The thin plastic shell of a robot's torso has a free edge beside a lamp opening, and needs backing about 41 mm from that edge so that a leaning hand, say 50 N at mid-height, doesn't push it in. The shell's inner face has a radius of 215 mm about the robot's axis. The backing stands between two horizontal plates, each 4.76 mm thick and 726.7 mm apart, which have radial slots 3.34 mm wide between radii 194.6 and 205.8 mm. The upper plate is lowered on last. Yearly need: 600.

Stiffness has to act radially, so I stand a flat strip on edge instead of laying it against the shell. At 20 mm deep and 3.04 mm thick it is over 40 times as stiff as the same strip laid flat. Under 50 N at mid-height it bends about 3 mm, at a stress of about 45 MPa.

Laser-cut 5052 sheet needs no folding. A tenon 11 mm wide and 4.46 mm long at each end fits the slots with 0.3 mm of play and stays within the plates' thickness. The strip is 1 mm shorter than the gap, so the upper plate always seats on its own supports. The front edge stands 0.3 mm behind the shell and leaves it free until someone leans on it.

CAD program (FreeCAD, mm):

```python
"""Jamb. Backs the rear shell's free edge beside a flap. The foot tenon is bonded into the deck; the other slides in the top plate.
Drawn lying flat: x runs from the front edge, 214.7 from the robot's axis, in toward that axis; y runs up the robot from the deck's upper face."""

import FreeCAD as App
import Part
from FreeCAD import Vector

WALL = 2.5  # formed covers
SHOULDER_Z = 1122
PLATE = 3.04
DECK_T = 4.76
DECK_TOP = 350
LID_LIFT = 38
TOP = SHOULDER_Z - WALL - LID_LIFT
TOP_UNDER = TOP - DECK_T
JAMB_W = 20
JAMB_TENON = 11
JAMB_PLAY = 0.3
JAMB_END_PLAY = 1

length, step, tenon = TOP_UNDER - DECK_TOP - JAMB_END_PLAY, JAMB_W - JAMB_TENON, DECK_T - JAMB_PLAY
points = [(0, 0), (step, 0), (step, -tenon), (JAMB_W, -tenon), (JAMB_W, length + tenon), (step, length + tenon), (step, length), (0, length)]
profile = Part.makePolygon([Vector(x, y, -PLATE / 2) for x, y in points + points[:1]])
jamb = Part.Face(profile).extrude(Vector(0, 0, PLATE))

# the tenons' corners
corners = [
    e for e in jamb.Edges
    if abs(e.CenterOfMass.z) < 0.01 and (e.CenterOfMass.y < -tenon + 0.01 or e.CenterOfMass.y > length + tenon - 0.01)
]
jamb = jamb.makeFillet(1, corners)

result = jamb
Part.show(result)
```
